A laboratory stirrer holds its temperature probe on an upright that the customer screws in by hand and can take off for storage. It fits an M10 socket in an aluminium casting: measured down from the mouth, the thread is 15.5 mm deep and an 8.5 mm drilled hole goes to 18 mm, ending in a 118 degree point. A sliding clamp, 22 mm high with a 10.2 mm bore, must be held with its centre anywhere from 230 to 380 mm above the mouth. People will lift the 3 kg stirrer by this part, which puts about 3 N m on its foot. It is splashed with water and ethanol. Output is 10,000 a year.

The clamp's bore and the M10 socket both suit plain 10 mm bar, so the thread is cut on the full diameter and there is no shoulder. Something else must stop the rod. Its end is turned to the slope of the drilled hole's floor and jams there, which also centres it.

An 8 mm plain length behind the point clears the 8.5 mm hole. The thread runs from 13 mm below the mouth to 2 mm above it, so its run-out never binds first.

At the thread's root, 8.16 mm, 3 N m gives 3,000 / 53.3 = 56 MPa, well within stainless steel 303, which also resists the splashes and turns cleanly.

The top stands 438 mm above the mouth, so the clamp is fully held at its highest place with length to spare. A 3 mm cross hole, 8 mm from the top, takes a bar for tightening and loosening.

CAD program (OpenSCAD, mm):

```openscad
// Rod. It has no neck: it is screwed in until its point jams in the socket's floor.

$fn = 96;

TAP_DRILL = 8.5;  // M10
EDGE_BREAK = 0.4;
DRILL_POINT = 31;  // the slope of a 118 degree point
ROD_SOCKET = 18;
ROD_D = 10;
ROD_L = 438;
ROD_THREAD = [2, -13];  // M10 on the full bar, from and to; a plain point below it
ROD_DOG = 8;
TOMMY_D = 3;
TOMMY_Z = ROD_L - 8;
eps = 0.1;

// Radius and height, from the blunt tip up to the thread.
function rod_point() =
    let (apex = -ROD_SOCKET - TAP_DRILL / 2 * tan(DRILL_POINT))
    [
        for (r = [ROD_DOG / 4, ROD_DOG / 2]) [r, apex + r * tan(DRILL_POINT)],
        [ROD_DOG / 2, ROD_THREAD[1] - (ROD_D - ROD_DOG) / 2],
        [ROD_D / 2, ROD_THREAD[1]]
    ];

module bar() {
    rotate_extrude()
        polygon(concat(
            [[0, rod_point()[0][1]]],
            rod_point(),
            [
                [ROD_D / 2, ROD_L - EDGE_BREAK],
                [ROD_D / 2 - EDGE_BREAK, ROD_L],
                [0, ROD_L]
            ]
        ));
}

difference() {
    bar();
    translate([0, 0, TOMMY_Z])
        rotate([0, 90, 0])
            cylinder(d = TOMMY_D, h = ROD_D + 2 * eps, center = true);
}
```
